Below the lens of a laser welding head, the beam needs a closed way down to a copper tip.

Depths are from the head's lower face, on the beam's axis:
- The face has four M3 threads on a 36 mm circle, reached from below.
- The beam is 14 mm wide at the face and comes to its focus at 174 mm. There it also sweeps 4 mm from side to side. Two mirrors above the lens sweep it, 146 and 206 mm back along the beam from the face.
- The copper tip is 22 mm long below its shoulder and must end 10 mm above the focus. It has an M12×1 thread and a spigot that reaches 10 mm up.
- A clamp ring 10 mm high grips the outside at about 68 mm and needs a parallel stretch, 26 mm across.
- Heat and spatter from the weld; the payload is tight.
- 200 a year.

The tip's place gives the length: 174 − 10 − 22 = 142 mm. Everything is round about the beam, so the part is turned. Aluminium 6061-T6 keeps it light and carries heat up into the head.

The bore follows the narrowing beam: 20 mm down to 100 mm, then 11 mm. At that step beam and sweep take 6 + 4 = 10 mm, which leaves 0.5 mm a side, and the wall is still 2.4 mm. A step at 70 mm would leave a thicker wall, but there the beam is 8.4 mm wide. A straight line from the nearer mirror gives 4 × (146 + 70) / (146 + 174) = 2.7 mm of sweep there, and the lens brings it nearer to the full 4 mm. Together they need 11.1 to 12.4 mm, so the beam would strike the edge of the 11 mm bore, by up to 0.7 mm a side. Below, the narrower bore leaves metal for the tip's M12×1 thread, behind a plain mouth of 12.5 mm.

Outside, a 26 mm stretch from 22 to 92 mm takes the clamp ring. From there the tube tapers to 18 mm at the tip, which gives a better view of the weld. The flange is 44 mm across and 9 mm thick, with four 3.4 mm holes. The neck under it stays clear of the screw heads.

The model, in OpenSCAD:

```openscad
// Nozzle tube.

$fn = 96;

NOZZLE_L = 142;
NOZZLE_D = 26;

TUBE_THREAD_D = 12;
TUBE_THREAD_L = 13;
TUBE_MOUTH_D = 12.5;
TUBE_MOUTH_L = 3;

// Half section: radius, height
NOZZLE_TUBE = [
    [TUBE_MOUTH_D / 2, -NOZZLE_L],
    [9, -NOZZLE_L],
    [NOZZLE_D / 2, -92],
    [NOZZLE_D / 2, -22],
    [14.5, -9],
    [22, -9],
    [22, -0.5],
    [21.5, 0],
    [10, 0],
    [10, -100],
    [5.5, -100],
    [5.5, TUBE_THREAD_L - NOZZLE_L],
    [TUBE_THREAD_D / 2, TUBE_THREAD_L - NOZZLE_L],
    [TUBE_THREAD_D / 2, TUBE_MOUTH_L - NOZZLE_L],
    [TUBE_MOUTH_D / 2, TUBE_MOUTH_L - NOZZLE_L]
];

SCREWS = 4;
SCREW_D = 3.4;
SCREW_DEPTH = 9;
SCREW_PCD = 36;

eps = 0.01;

module bolt_circle(pcd, n) {
    for (k = [0 : n - 1])
        rotate([0, 0, (k + 0.5) * 360 / n])
            translate([pcd / 2, 0, 0])
                children();
}

difference() {
    rotate_extrude()
        polygon(NOZZLE_TUBE);

    // screws
    bolt_circle(SCREW_PCD, SCREWS)
        translate([0, 0, -SCREW_DEPTH - eps])
            cylinder(d = SCREW_D, h = SCREW_DEPTH + 2 * eps);
}
```
